This part closes a quadcopter's rear arm from below and holds the rotor shaft's lower bush in line with the upper one.
- Datum: rotor axis u = v = 0, arm's underside z = 0, u outward. Sizes in mm.
- Arm: a channel 9.5 wide inside, which flares from u = -14.5 into a round pod 16.4 wide. A blunt tip on the pod reaches u = 10.3 inside. The opening starts at u = -52.5; no wall crosses the arm there.
- Its bosses, 3.5 across, end at z = 2.6 at u = -30.5 and -46, v = 0. Two more, 3 across, end at z = 5 at u = -7.6, v = ±4.4.
- It has 1.5 holes at u = 8.6, v = ±3.7, open from z = 1.15 to 4.05.
- Bush: 3 x 2, from z = 1.4 to 3.4.
- Motor: 7 across, axis at z = 5.6, from u = -25.8 to -9.2. A rubber ring of 1.2 cord round it at u = -22.1 must be squeezed by about a fifth. The motor sheds 1 W; air arrives from above.
- Fits both sides of the craft; 400,000 a year.

The bushes must line up without adjusting, so one feature alone has to set the cover's place. That is a moulded dowel with 0.08 mm of play. The second has 0.22 mm. The cups over the arm's two middle bosses are slotted by 0.2 mm along the arm, so they hold the cover sideways only.

I mould it in ABS as a plate 1.15 mm thick, with 0.15 mm of play to the arm's walls. The bush presses into a 2.96 mm bore in a raised seat. Cross ribs with round saddles support the can. The rubber ring reaches down to z = 0.9, so the plate's inner face squeezes it by 0.25 mm.

Air leaves through six slots under the motor. The cups recess the heads of the middle screws. At the pod, two bosses rise to z = 5 and take long countersunk screws. Their conical heads centre the cover too, but the dowel and the cups let them shift the bush by only about 0.05 mm. The shaft has 0.04 mm of play in bushes 2 mm long and 8.7 mm apart, so it bears 0.04 / 2 x 8.7 = 0.17 mm. The plan is symmetrical but for the two dowels' play, so one cover serves both sides.

The model, in build123d:

```python
"""Rear cover."""

import math
from collections import namedtuple
from build123d import *

WALL = 1.0
RIB = 0.9
RIB_DRAFT = 0.6
SCREW_CLEAR = 1.9
HEAD_CLEAR = 3.6
BOSS_D = 3.5
CUP_D = 5.5
Arm = namedtuple("Arm", "way pivot_y length floor root_top crease step screws")
FRONT = Arm(way=-1, pivot_y=-30.2, length=71.5, floor=34.3, root_top=11, crease=(16, 10.5), step=14.5, screws=(-30.5, -50))
REAR = Arm(way=1, pivot_y=33, length=68, floor=16.5, root_top=10, crease=(17, 9), step=15.5, screws=(-30.5, -46))
PIVOT_OFFSET = 3
ARM_HALF = 5.75
FLARE_U = -14.5
ROOT_TAPER = 10
BARREL_R = 5.4
POD_R = 9.2
TIP_U = 11.3
VENT_W = 1.4
COVER_T, COVER_PLAY, COVER_CUP = 1.15, 0.15, 2.6
OUTLETS, OUTLET_V = ((-27, -24.6), (-19.6, -15.6), (-13.6, -10)), 1.6  # the downwash enters by the vents and leaves under the motor
POD_SCREWS = [(-7.6, -4.4), (-7.6, 4.4)]
LONG_SCREW_L = 8
POD_SEAT_Z = 5
DOWELS, DOWEL_D, DOWEL_L, DOWEL_PLAY, SPIGOT = [(8.6, -3.7), (8.6, 3.7)], 1.5, 2.4, (0.08, 0.22), 0.6  # the closer one lines the cover's bush up with the pod's
COVER_SLOT = 0.2  # the cups' holes are this much longer than wide: a dowel alone places a cover along its arm
LEG_RIB_V, LEG_RIB_T = 5.05, 1.3
LEG_TOP, LEG_TIP = (1.5, 8.6, 5.4, 2.8), (2.1, 5.5, 3, 1.6)  # from U, to U, half width, corner
MOTOR_D = 7
MOTOR_L = 16.6
MOTOR_U = -9.2
MOTOR_Z = 5.6
SADDLES = (-20.6, -14.6)
SADDLE_Z = 4
MOTOR_RING_U = -22.1
BUSH_BORE = 1.5
BUSH_D = 3
BUSH_L = 2
BUSH_Z = (1.4, 10.1)
BUSH_BOSS = 4.8
PRESS = 0.04
CAP_SCREW_D = 1.4
CAP_SCREW_HEAD = 2.5


def tan(degrees):
    return math.tan(math.radians(degrees))


def outline(corners, inset=0.0, z=0.0):
    """A closed outline through corners (x, y) or (x, y, radius), set in by inset."""
    if sum(a[0] * b[1] - a[1] * b[0] for a, b in zip(corners, corners[1:] + corners[:1])) < 0:
        corners = corners[::-1]
    points, bends = [Vector(c[0], c[1], z) for c in corners], []
    for k, corner in enumerate(corners):
        a, b = (points[k] - points[k - 1]).normalized(), (points[(k + 1) % len(points)] - points[k]).normalized()
        turn = math.atan2(a.cross(b).Z, a.dot(b))
        tip = points[k] + Vector(-a.Y - b.Y, a.X + b.X) * (inset / (1 + a.dot(b)))
        reach = max(corner[2] - inset * math.copysign(1, turn), 0.15) * math.tan(abs(turn) / 2) if len(corner) > 2 else 0
        bends.append((tip - a * reach, a, tip + b * reach, reach))
    edges = []
    for (start, way, end, reach), following in zip(bends, bends[1:] + bends[:1]):
        edges += [Edge.make_tangent_arc(start, way, end)] if reach else []
        edges.append(Edge.make_line(end, following[0]))
    return Wire(edges)


def tiers(corners, levels):
    """A solid ruled through one outline at several (z, inset)."""
    return Solid.make_loft([outline(corners, inset, z) for z, inset in levels], ruled=True)


def prism(corners, z0, z1, draft=0.0, inset=0.0):
    """An outline from z0 to z1; with draft it narrows toward z1."""
    if not draft:
        return Solid.extrude(Face(outline(corners, inset, z0)), (0, 0, z1 - z0))
    return tiers(corners, [(z0, inset), (z1, inset + abs(z1 - z0) * tan(draft))])


def rect(x0, x1, y0, y1, r=0.0):
    return [(x, y, r) if r else (x, y) for x, y in ((x0, y0), (x1, y0), (x1, y1), (x0, y1))]


def strip(a, b, width):
    """The outline of a bar from a to b."""
    side = Vector(a[1] - b[1], b[0] - a[0]).normalized() * (width / 2)
    return [(p[0] + s * side.X, p[1] + s * side.Y) for p, s in ((a, -1), (b, -1), (b, 1), (a, 1))]


def peg(at, d, z0, z1, draft=0.0):
    """A round post, d across at z0; with draft it narrows toward z1."""
    base, high = Plane((at[0], at[1], z0), z_dir=(0, 0, z1 - z0)), abs(z1 - z0)
    return Solid.make_cone(d / 2, d / 2 - high * tan(draft), high, base) if draft else Solid.make_cylinder(d / 2, high, base)


def rod_x(y, z, d, x0, x1):
    return Solid.make_cylinder(d / 2, abs(x1 - x0), Plane((min(x0, x1), y, z), x_dir=(0, 0, 1), z_dir=(1, 0, 0)))


def turned(profile, at=(0, 0)):
    """An (r, z) outline turned about an upright axis."""
    return Pos(*at) * Solid.revolve(Plane.XZ * Face(outline(profile)), 360, Axis.Z)


def bore(at, d, mouth, floor, lead=0.25, draft=0.0):
    """A hole from mouth to floor, with a lead-in."""
    way = math.copysign(1, floor - mouth)
    return turned([(0, mouth - way * 0.05), (d / 2 + lead + 0.05, mouth - way * 0.05), (d / 2, mouth + way * lead), (d / 2 - abs(floor - mouth) * tan(draft), floor), (0, floor)], at)


def beam_plan(arm):
    root = -arm.length
    return [(root + ROOT_TAPER, -ARM_HALF, 2), (FLARE_U, -ARM_HALF, 16), (-2.5, -8.7), (1, -6), (1, 6), (-2.5, 8.7), (FLARE_U, ARM_HALF, 16), (root - 1, ARM_HALF), (root - 1, PIVOT_OFFSET - BARREL_R + 0.35)]


TIP_PLAN = [(0, -8.1), (4.2, -8.1), (TIP_U, -4.6, 4), (TIP_U, 4.6, 4), (4.2, 8.1), (0, 8.1)]


def motor_seat():
    return rod_x(0, MOTOR_Z, MOTOR_D - PRESS, MOTOR_U - MOTOR_L, MOTOR_U)


def cross_rib(u, z0, z1, half=9, thick=RIB):
    """A rib across the arm with its free edge at z0."""
    return prism(rect(u - thick / 2, u + thick / 2, -half, half), z0, z1, -RIB_DRAFT)


def leg(inset):
    """A front leg, or a surface inset inside it."""
    def section(z):
        u0, u1, half, r = (a + (b - a) * -z / FRONT.floor for a, b in zip(LEG_TOP, LEG_TIP))
        return rect(u0, u1, -half, half, r), z
    levels = [(section(0.5 + inset), inset), (section(3.5 * inset - FRONT.floor + 0.6), inset)] + ([] if inset else [(section(-FRONT.floor), 0.6)])
    return Solid.make_loft([outline(plan, by, z) for (plan, z), by in levels], ruled=True)


def countersunk(d, head, length):
    return [(0, 0), (head / 2, 0), (head / 2, -0.1), (d / 2, -0.1 - (head - d) / 2), (d / 2, -length), (0, -length)]


arm = REAR

inset, end = WALL + COVER_PLAY, -arm.length + arm.step
plan = beam_plan(arm)
with BuildPart() as cover:
    add([prism([(end - inset, -ARM_HALF), *plan[1:7], (end - inset, ARM_HALF)], 0, COVER_T, inset=inset), peg((0, 0), 2 * (POD_R - inset), 0, COVER_T), prism(TIP_PLAN, 0, COVER_T, inset=inset)])
    if arm is FRONT:
        add(leg(0))
        add(leg(WALL), mode=Mode.SUBTRACT)
    # saddles, bush seat, screw cups and bosses, and dowels; only the front cover has a leg, and ribs that lead its load through the bosses to the saddle
    add([cross_rib(u, SADDLE_Z, 0.5, ARM_HALF - inset - 0.15, COVER_T) - motor_seat() for u in (*SADDLES, 2 * MOTOR_RING_U - SADDLES[0])])
    add([peg((0, 0), BUSH_BOSS, 0.5, BUSH_Z[0] + BUSH_L - 0.2), *(peg((u, 0), CUP_D, 0.5, COVER_CUP + SPIGOT) for u in arm.screws)])
    add([peg(at, BOSS_D, 0.5, POD_SEAT_Z, RIB_DRAFT) for at in POD_SCREWS])
    radii, tip = [(DOWEL_D - play) / 2 for play in DOWEL_PLAY], COVER_T + DOWEL_L
    add([turned([(0, 0.5), (r, 0.5), (r, tip - 0.3), (r - 0.3, tip), (0, tip)], at) for at, r in zip(DOWELS, radii)])
    for u, v in POD_SCREWS if arm is FRONT else []:
        side = math.copysign(1, v)
        add(prism(strip((u, side * LEG_RIB_V), (LEG_TOP[1] - 2.4, side * LEG_RIB_V), LEG_RIB_T), 0.5, POD_SEAT_Z - 0.1, RIB_DRAFT))
        add(prism(strip((u, side * (LEG_RIB_V - 0.3)), (SADDLES[1] + 0.2, side * (ARM_HALF - inset - 0.8)), LEG_RIB_T), 0.5, SADDLE_Z - 0.1, RIB_DRAFT))
    add([bore((0, 0), BUSH_D - PRESS, BUSH_Z[0] + BUSH_L - 0.2, BUSH_Z[0], 0.2), peg((0, 0), BUSH_BORE + 0.5, 0.9, 3)], mode=Mode.SUBTRACT)
    add([peg((u, 0), HEAD_CLEAR, -1, COVER_CUP - WALL) for u in arm.screws], mode=Mode.SUBTRACT)
    for width, floor in ((SCREW_CLEAR, 0), (BOSS_D + 0.15, COVER_CUP)):
        with BuildSketch(Plane.XY.offset(floor)):
            with Locations(*[(u, 0) for u in arm.screws]):
                SlotCenterToCenter(COVER_SLOT, width)
        extrude(amount=COVER_CUP + SPIGOT, mode=Mode.SUBTRACT)
    add([Rot(180, 0, 0) * turned(countersunk(CAP_SCREW_D + 0.15, CAP_SCREW_HEAD, 2), at) for at in POD_SCREWS], mode=Mode.SUBTRACT)
    add([peg(at, CAP_SCREW_D + 0.15, COVER_T, LONG_SCREW_L) for at in POD_SCREWS], mode=Mode.SUBTRACT)
    add([prism(rect(*ends, v - VENT_W / 2, v + VENT_W / 2, VENT_W / 2 - 0.05), -1, COVER_T + 0.1) for ends in OUTLETS for v in (-OUTLET_V, OUTLET_V)], mode=Mode.SUBTRACT)

result = cover.part
```
